Top plate of a six-armed drone hub, outdoors, 100 a year. Datum: hub centre, x along one arm, arms every 60°. At 2 g each arm pushes it inward with 4.0 kN.

Per arm: M3 threads at radii 130, 159, 170 and 198, 22.5 mm either side, and on the axis at 130 and 159; 4 mm spring pins at 170, ±15. Roots end at radius 202, 52 mm wide.

M3 pillars: x ±110 and ±143, y ±59 and ±95. Cover screws, M3: (±92, ±55), (0, ±92).

Walls cross radius 176 midway between arms, with 12 x 1.5 mm tabs at ±40, and one more at (−11, −176). Ribs at x ±100 have such tabs at y ±28 and ±82.

A mast needs 4 mm holes at (0, ±155) and a 14 x 3 mm slot at (0, −138); ties need 3.4 mm holes at (±145, 45).

A 104 mm square controller plate goes in centrally from above, under a 172 mm octagonal cover with 34 mm corner cuts.

The arm forces settle the sheet. Two 4 mm pins share 4.0 kN, so 2 mm of 7075-T6 sees 2000 / (4 × 2) = 250 MPa in bearing, half its yield. The M3 holes are 3.4 mm and leave the shear to the pins.

The plate is routed from flat sheet and anodised. Its outline is a hexagon, 360 mm across the flats, with a 54 mm wide end at each arm that covers the root by 1 mm a side. The inner corners have 5 mm radii.

The central opening is 152 mm square, which lets the controller plate through with 24 mm to spare on each side. Its corners are rounded to 30 mm, because square ones would show outside the cover's cut corners. The tab slots are 1.7 mm wide and round-ended, so a small cutter makes them in one pass. Two 4 mm holes, a short slot and two more 3.4 mm holes lie between the opening and the edge.

The part in CadQuery (millimetres):

```python
"""Upper plate."""

import math

import cadquery as cq

M3_CLEAR = 3.4
ARMS = 6
ARM_ANGLES = [k * 360 / ARMS for k in range(ARMS)]
PLATE_T = 2
PANEL_T = 1.5
HUB_FLAT, HUB_FACE, HUB_EAR_W = 180, 202, 54  # centre to the long edges and to the arm faces
WALL_R = 176
WALL_TABS = (-40, 40)
WALL_ANGLES = [a - 90 for a in ARM_ANGLES]  # midway between the arms
TAB_L = 12
TAB_PLAY = 0.2
RIB_X = 100
RIB_TABS = (-82, -28, 28, 82)
HATCH, HATCH_CORNER = 152, 30  # opening under the cover
MAST_HOLE_D, MAST_Y, MAST_SLOT, MAST_SLOT_Y, TIE_HOLE = 4, 155, (14, 3), -138, (145, 45)
COVER_SCREWS = [(-92, -55), (92, -55), (-92, 55), (92, 55), (0, -92), (0, 92)]
SOCKET_X = -11
BLOCK_L = 36
BLOCK_FRAME = 8
BLOCK_SCREW = 22.5
RING_R = (130, 159)
BLOCK_ROWS = (-BLOCK_FRAME / 2, BLOCK_FRAME / 2 - BLOCK_L)
ROOT_PIN_D = 4
ROOT_PIN_Y = 15
LEG_Y = 77
LEG_SCREW_X, LEG_SCREW_PITCH = (110, 143), 36


def round_hub(points, angles=ARM_ANGLES):
    """Points given along and across one arm, repeated for all six."""
    turns = [(math.cos(math.radians(a)), math.sin(math.radians(a))) for a in angles]
    return [(x * c - y * s, x * s + y * c) for c, s in turns for x, y in points]


ROOT_SCREWS = round_hub([(r, s * BLOCK_SCREW) for r in (*RING_R, *[HUB_FACE + row for row in BLOCK_ROWS]) for s in (-1, 1)])
KEY_SCREWS = round_hub([(r, 0) for r in RING_R])
ROOT_PINS = round_hub([(HUB_FACE + BLOCK_ROWS[1], s * ROOT_PIN_Y) for s in (-1, 1)])
LEG_SCREWS = [(a * x, b * LEG_Y + s * LEG_SCREW_PITCH / 2) for a in (-1, 1) for b in (-1, 1) for x in LEG_SCREW_X for s in (-1, 1)]


def tab_slots(body, places, angle=0):
    return body.pushPoints(places).slot2D(TAB_L + PANEL_T + TAB_PLAY, PANEL_T + TAB_PLAY, angle).cutThruAll()


def hub_plate():
    """The outline with its 24 rounded corners, the screws and pins of roots, pillars and cover, the slots of walls and ribs."""
    ear_y = HUB_EAR_W / 2
    # where the side of an ear meets the long edge of the hexagon
    ear_x = (HUB_FLAT - ear_y * math.sin(math.pi / ARMS)) / math.cos(math.pi / ARMS)
    outline = round_hub([(ear_x, -ear_y), (HUB_FACE, -ear_y), (HUB_FACE, ear_y), (ear_x, ear_y)])
    hub = (
        cq.Workplane("XY")
        .polyline(outline).close()
        .extrude(PLATE_T)
        .edges("|Z").filter(lambda e: math.hypot(e.Center().x, e.Center().y) < HUB_FACE).fillet(5)
        .edges("|Z").filter(lambda e: math.hypot(e.Center().x, e.Center().y) > HUB_FACE).fillet(2)
        .faces(">Z").workplane(origin=(0, 0, 0))
        .pushPoints(ROOT_SCREWS + LEG_SCREWS + COVER_SCREWS).hole(M3_CLEAR)
        .pushPoints(ROOT_PINS).hole(ROOT_PIN_D)
    )
    for a in WALL_ANGLES:
        hub = tab_slots(hub, round_hub([(WALL_R, t) for t in WALL_TABS], [a]), a + 90)
    hub = tab_slots(hub, [(SOCKET_X, -WALL_R)])
    return tab_slots(hub, [(s * RIB_X, t) for s in (-1, 1) for t in RIB_TABS], 90)


hatch = cq.Workplane("XY").rect(HATCH, HATCH).extrude(PLATE_T).edges("|Z").fillet(HATCH_CORNER)

result = (
    hub_plate()
    .cut(hatch)
    .pushPoints([(0, -MAST_Y), (0, MAST_Y)]).hole(MAST_HOLE_D)
    .pushPoints([(0, MAST_SLOT_Y)]).slot2D(*MAST_SLOT).cutThruAll()
    .pushPoints([*KEY_SCREWS, TIE_HOLE, (-TIE_HOLE[0], TIE_HOLE[1])]).hole(M3_CLEAR)
)
```
